The rod joins the piston of a small air cylinder to a carrier full of strong magnets, and moves 8 mm through a 6 mm bronze bush and a 6 mm lip seal. Piston and carrier face each other 16.5 mm apart, and each has a 6 mm pilot bore 2 mm deep with an M4 thread behind it, 8 mm long and right through in the piston, 7.3 mm in the carrier. It pulls with up to 226 N at 10 bar, in air that may carry water; the piston is screwed on last, when only its top can be reached, so the rod must be held from there. Make 800 a year, and do not disturb the magnets.

Stainless steel 316 suits both the wet air and the magnets, since it hardly draws their field. The rod is turned at both ends, and the seal's track is then ground to 5.98 mm.

- It measures 20.5 mm between shoulders: the 16.5 mm gap plus 2 mm in each pilot bore. The ground diameter centres both neighbours, and the threads only clamp.
- Each end has an M4 stud 7 mm long. The 3 mm relief behind the thread lets the shoulder seat; 226 N over its 7.1 mm² is 32 MPa.
- A lead-in of 30 degrees at each end, 0.6 mm long, passes the seal without cutting its lip.
- The upper stud has a 2 mm hexagon socket, broached over a drilled hole. A key through the piston's open thread holds the rod while the piston is tightened, so the ground surface needs no flats.

CAD program (build123d, mm):

```python
"""Rod. At each end an M4 stud, its relief, and a lead-in; a key in the upper stud turns it or holds it."""

import math
from build123d import *

PAD_H = 7
HOUSING_H = 15.5
BODY_Z = PAD_H + HOUSING_H
M4 = (4, 0.7, 3.3)
POINT = 118  # of a twist drill
MOUTH = 0.25  # chamfer at the mouth of a hole
GLUE = 0.1  # a bond line
STROKE = 8
MAGNET_T = 2
MAGNET_H = 8
MAGNET_LOW = 4.2  # their lower edge, switched on
SOCKET = (MAGNET_T + GLUE, 16.3, 3)  # width, length over its round ends, depth
ROD = 5.98  # 6 f7
ROD_LEAD = 0.6
PILOT = (6, 2)
STUD = 7
STUD_Z = SOCKET[2] + 0.3  # its tip, in the carrier
STUD_CHAMFER = 0.5
RELIEF = (3, 1.3)
KEY = (2, 2)  # hexagon socket in the upper stud: across flats, depth
KEY_HOLE = (2.1, 3)
LEAD = 30  # angle of the lead-ins that seals pass
GLAND = (9, 2.9)
GLAND_Z = 8.1
BUSH = (6, 10, 4)  # ISO 2795, in an H7 seat
BUSH_Z = GLAND_Z + GLAND[1]
AIR_ROOM = (16, 0.5)  # the piston lands on the rim round it
AIR_ROOM_Z = BUSH_Z + BUSH[2]
BORE_FLOOR = AIR_ROOM_Z + AIR_ROOM[1]
MAGNET_UP = MAGNET_LOW + STROKE
CARRIER_UP = MAGNET_UP + MAGNET_H - SOCKET[2]
ROD_Z = CARRIER_UP + STUD_Z + STUD
PISTON_Z = BODY_Z + BORE_FLOOR + STROKE
ROD_L = PISTON_Z + PILOT[1] - ROD_Z  # between shoulders


def point(d):
    """Length of a twist drill's point."""
    return d / 2 / math.tan(math.radians(POINT / 2))


def hole(d, depth, thread=None, flat=False, mouth=MOUTH):
    """A blind hole down from z = 0; thread is (major diameter, depth)."""
    r = (thread[0] if thread else d) / 2
    top = [(r + mouth, 0), (r, -mouth)] if mouth else [(r, 0)]
    step = [(r, -thread[1]), (d / 2, -thread[1])] if thread else []
    with BuildPart(mode=Mode.PRIVATE) as cutter:
        with BuildSketch(Plane.XZ):
            Polygon((0, 0), (0, -depth - (0 if flat else point(d))), (d / 2, -depth), *step[::-1], *top[::-1], align=None)
        revolve(axis=Axis.Z)
    return cutter.part


r, shoulder = M4[0] / 2, ROD / 2 - ROD_LEAD * math.tan(math.radians(LEAD))
end = [(ROD / 2, -ROD_LEAD), (shoulder, 0), (RELIEF[0] / 2, 0), (RELIEF[0] / 2, RELIEF[1]), (r, RELIEF[1]), (r, STUD - STUD_CHAMFER), (r - STUD_CHAMFER, STUD), (0, STUD)]
key_hole = hole(*KEY_HOLE, mouth=0)
with BuildPart() as rod:
    with BuildSketch(Plane.XZ):
        Polygon(*[(x, -z) for x, z in end[::-1]], *[(x, ROD_L + z) for x, z in end], align=None)
    revolve(axis=Axis.Z)
    with Locations((0, 0, ROD_L + STUD)):
        add(key_hole, mode=Mode.SUBTRACT)
    with BuildSketch(Plane.XY.offset(ROD_L + STUD)):
        RegularPolygon(KEY[0] / 2, 6, major_radius=False)
    extrude(amount=-KEY[1], mode=Mode.SUBTRACT)

result = rod.part
```
